Needed: 6,000 elastic buffers a year that slow a small pneumatic piston just before it meets a steel stop.

- Seat: a blind bore in the stop's tip, 4 mm in diameter and 16.5 mm deep, with no other opening.
- The buffer stands 2.7 mm out of the bore. The piston presses it flush at every stroke, up to 2.1 times a second, then rests on the steel.
- At the lowest supply pressure only about 33 N is left to press it flush, and this must still work at -10 °C.
- It stays in by itself, without glue, and can be pulled out and replaced.
- Compressed air with traces of oil and grease.

Rubber keeps its volume, so it can only be pressed into the bore if there is space beside it. The stem is 3.3 mm. Squeezed by 2.7 mm over about 17 mm, or 16%, it swells to about 3.6 mm, so the 4 mm bore has room for it. It still touches the wall: so slender a stem buckles at 5 to 9%, depending on how firmly the piston holds its tip, and then leans on the bore, which keeps it from folding.

Nitrile stands the oil. At 80 Shore A I estimate 15 N to press it flush when warm and 31 N for the hardest piece at -10 °C. That is near the limit of 33 N, and friction on the wall comes on top and may use up the last 2 N. It needs testing on first samples, at -10 °C and in the real bore.

A 4.5 mm foot, 2 mm high, grips the bore. Three flutes in it let the trapped air escape as it is pushed in. The bore squeezes the foot about 0.3 mm longer, so the part is moulded 18.9 mm long rather than 19.2 mm. It is transfer moulded, parted at the foot's shoulder and gated under the foot.

The part in build123d (millimetres):

```python
"""Cushion. The foot, on z = 0, grips the stop's bore, and its flutes let the air out from under it; the stem has room to swell."""

from build123d import *

CUSHION_DEPTH = 16.5
CUSHION_D, CUSHION_PROUD = 3.3, 2.7  # as fitted, it brakes the last 2.7 mm of the piston's stroke
CUSHION_GROWTH = 0.3  # the bore squeezes the foot longer, so the cushion is moulded and drawn that much short
CUSHION_FOOT_D, CUSHION_FOOT, CUSHION_VENT_R, CUSHION_VENTS = 4.5, 2, 0.5, 3
UP = (Align.CENTER, Align.CENTER, Align.MIN)

length = CUSHION_DEPTH + CUSHION_PROUD - CUSHION_GROWTH
with BuildPart() as cushion:
    Cylinder(CUSHION_FOOT_D / 2, CUSHION_FOOT, align=UP)
    Cylinder(CUSHION_D / 2, length, align=UP)
    chamfer(cushion.edges().sort_by(Axis.Z)[0], 0.5)
    fillet(cushion.edges().sort_by(Axis.Z)[-1], 0.8)
    with PolarLocations(CUSHION_FOOT_D / 2, CUSHION_VENTS):
        Cylinder(CUSHION_VENT_R, CUSHION_FOOT, align=UP, mode=Mode.SUBTRACT)

result = cushion.part
```
